Design the panel between a lifting deck's aluminium frame and its rubber mat, on a robot that carries 200 kg.

The origin is the deck's middle, x forward, y left. The frame is 784 x 458 mm with 50 mm corners, and has openings up to 146 mm wide that your part must bridge. M5 screws come up through it at (-105, ±221), (155, ±221) and (±360, ±110), and reach 8 mm past its top.

The frame's own M8 screws, with 16 mm washers, stand 9.6 mm above it at (±188, ±140) and must be reachable with only the mat rolled back and the hatch lifted out. The mat is 772 x 446 x 5 mm; its top lies 16 mm above the frame and it must not creep.

A mast 160 mm wide stands at the front, its back, with its cover, at x = 343.5. A loose hatch, 160 x 286 mm with 14 mm corners, lies at (-248, 37). 120 a year.

The panel is flat with pockets on both faces, and 120 a year don't pay for a mould this size. It is routed from 12 mm black ABS sheet, which needs no paint where its edge shows.

A recess 1 mm deep, 0.5 mm larger than the mat all round, keeps the mat from creeping and brings its top to 16 mm. With 200 kg spread over the mat, 11 mm of ABS across a 146 mm opening sees less than 1 MPa.

Three 20 mm holes clear the frame screws and washers; the fourth screw lies inside the hatch's opening. Twelve millimetres also keeps the 9.6 mm screw stack below the mat.

From below, eight holes of 6 mm, 8.5 mm deep, take M5 inserts and don't break through the top. The front notch is 172 mm wide and begins at x = 338, which leaves the mast 5.5 to 6 mm. The hatch has 1.5 mm all round. The top edge is rounded by 4 mm.

CAD program (build123d, mm):

```python
"""Deck panel."""

from build123d import *

DECK_L = 784
DECK_W = 458
DECK_R = 50
BOARD_T = 12
BOARD_EDGE = 4
MAT_IN = 6
MAT_BED, SCREW_WELL = 1, 20  # the mat lies in a recess, and rolls back from three frame screws; the fourth is under the hatch
NOTCH_X, NOTCH_W, NOTCH_R = 338, 172, 6
HATCH_AT, HATCH_L, HATCH_W, HATCH_R, HATCH_GAP = (-248, 37), 160, 286, 14, 1.5
DECK_SCREWS = [(x, s * 221) for x in (-105, 155) for s in (1, -1)] + [(x, y) for x in (-360, 360) for y in (110, -110)]
DECK_INSERT_HOLE = (6, 8.5)
LIFT_X = 188
LIFT_Y = 140
QUARTERS = [(1, 1), (-1, 1), (-1, -1), (1, -1)]  # front left, rear left, rear right, front right
LIFTS = [(a * LIFT_X, b * LIFT_Y) for a, b in QUARTERS]
CUT = Mode.SUBTRACT


def block(x, y, z, r=0, plane=Plane.XY, mode=Mode.ADD):
    """A box between three pairs of limits in a plane's frame, its upright edges rounded by r."""
    with BuildSketch(plane.offset(min(z))) as outline:
        with Locations((sum(x) / 2, sum(y) / 2)):
            if r:
                RectangleRounded(abs(x[1] - x[0]), abs(y[1] - y[0]), r)
            else:
                Rectangle(abs(x[1] - x[0]), abs(y[1] - y[0]))
    extrude(outline.sketch, abs(z[1] - z[0]), dir=plane.z_dir, mode=mode)


def rounds(d, z, points=((0, 0),), plane=Plane.XY, mode=Mode.ADD):
    """Cylinders between two heights over a plane."""
    with BuildSketch(plane.offset(min(z))) as circles:
        with Locations(*points):
            Circle(d / 2)
    extrude(circles.sketch, abs(z[1] - z[0]), dir=plane.z_dir, mode=mode)


def holes(d, z, points=((0, 0),), plane=Plane.XY):
    rounds(d, z, points, plane, CUT)


def about(middle, size):
    return middle - size / 2, middle + size / 2


def span(size):
    return about(0, size)


def deck_outline(inset, t):
    block(span(DECK_L - 2 * inset), span(DECK_W - 2 * inset), (0, t), DECK_R - inset)


def mast_notch(t):
    block((NOTCH_X, DECK_L), span(NOTCH_W), (0, t), NOTCH_R, mode=CUT)


def hatch_opening(t):
    block(about(HATCH_AT[0], HATCH_L + 2 * HATCH_GAP), about(HATCH_AT[1], HATCH_W + 2 * HATCH_GAP), (0, t), HATCH_R + HATCH_GAP, mode=CUT)


with BuildPart() as board:
    deck_outline(0, BOARD_T)
    fillet(board.edges().group_by(Axis.Z)[-1], BOARD_EDGE)
    mast_notch(BOARD_T)
    hatch_opening(BOARD_T)
    rim = MAT_IN - 0.5
    block(span(DECK_L - 2 * rim), span(DECK_W - 2 * rim), (BOARD_T - MAT_BED, BOARD_T), DECK_R - rim, mode=CUT)
    holes(SCREW_WELL, (0, BOARD_T), [LIFTS[0], *LIFTS[2:]])
    holes(DECK_INSERT_HOLE[0], (0, DECK_INSERT_HOLE[1]), DECK_SCREWS)

result = board.part
```
